The flat fuel tank of a generator set is emptied through a plug that is reached from outside, through a hole in the skid. We need the piece that leads the fuel from the tank's floor to that plug.

Take the centre of the tank's outlet as datum, on the underside of the tank.
- Tank floor: 2.3 mm mild steel, outlet hole 14 mm. The joint must be fuel-tight for life.
- Skid plate: upright, 4.8 mm thick, its inner face 47 mm from the datum. Its access hole is 28 mm wide, centred 34 mm below the tank's underside.
- Plug: M16 x 1.5 with 12 mm of thread, a 21 mm collar and a 16 x 22 x 1.5 mm copper ring. It lies level, on the access hole's axis.
- Load: 150 mm head of diesel, and the tightening of the plug.
- Ground is 150 mm below the tank.
- One per set, 400 a year.

Fuel has to turn from straight down to level within a short drop. Two crossing holes in a solid block do that with one weld and no elbow.

I saw a 50 mm length of 32 mm square S235 bar and weld its end under the tank floor. Square bar gives the 22 mm copper ring a flat face without any milling, and sits squarely in a drill jig.

A 12 mm bore comes down from the tank to the plug's axis, 34 mm below the floor. The 16 mm threaded hole enters from the side and goes 23 mm deep. That is 7 mm past the bore's centre, so the two holes meet over the full bore. The thread is 16 mm long for the 12 mm of the extension that screws into it, with 8 mm of steel left beside and below it.

The boss's sealing face lies 31 mm behind the skid plate, in line with the access hole. The outside is painted; thread and sealing face are masked.

On its own, the boss stops too short to drain cleanly. With the plug in its face, the fuel has 36 mm to cross to the skid's outer face once the plug is out. The last of it has only 34 mm of head behind it and falls at least 36² / (4 x 34) = 10 mm on the way. The lower edge of the stream is then 17 mm below the axis, where the access hole ends at 14 mm, so diesel runs down inside the skid onto the ground. A longer boss can't reach through the hole, because the tank is lowered in between the skids.

So I ask the plug's designer for an extension between boss and plug, a piece of its own, turned from 24 mm round S235 bar: 46 mm long plus a 12 mm M16 x 1.5 thread that screws into the boss on a second copper ring. It has a 10 mm bore, and at its outer end two 22 mm spanner flats and an M16 x 1.5 hole, 16 mm deep, for the plug. It goes in through the access hole once the tank is in place, with 2 mm to spare all round, and brings the plug 12 mm outside the skid, over a pan. It is painted and masked like the boss. A spanner on the flats holds it whenever the plug is turned; otherwise it can unscrew with the plug and let the fuel out inside the skid. It comes out before the tank is lifted.

CAD program (build123d, mm):

```python
"""Drain boss. The origin is where the bore meets the plug's axis, 34 mm below the datum; Z is up, and the plug's extension enters from -Y."""

from build123d import *

Y = Vector(0, 1, 0)
Z = Vector(0, 0, 1)
CUT = Mode.SUBTRACT
FORK_H = 80
FORK_Z = 110
FUEL_DRAIN = (-45, 116)
TANK_Z = FORK_Z + FORK_H / 2
DRAIN_BOSS = 32
DRAIN_BORE = 12
DRAIN_THREAD = 16
DRAIN_DEEP = 23


def extent(span):
    return span[1] - span[0]


def block(xs, ys, zs, r=0, mode=Mode.ADD):
    """A block between limits, its edges rounded to r."""
    solid = Solid.make_box(*(abs(extent(span)) for span in (xs, ys, zs)), Plane((min(xs), min(ys), min(zs))))
    add(solid.fillet(r, solid.edges()) if r else solid, mode=mode)


def about(width, centre=0):
    return centre - width / 2, centre + width / 2


def rod(d, start, way, length, mode=Mode.ADD):
    add(Solid.make_cylinder(d / 2, length, Plane(start, z_dir=way)), mode=mode)


with BuildPart() as part:
    block(about(DRAIN_BOSS), about(DRAIN_BOSS), (-DRAIN_BOSS / 2, TANK_Z - FUEL_DRAIN[1]))
    rod(DRAIN_BORE, (0, 0, 0), Z, TANK_Z, CUT)
    rod(DRAIN_THREAD, (0, -DRAIN_BOSS / 2, 0), Y, DRAIN_DEEP, CUT)  # M16 x 1.5, for the extension

result = part.part
```
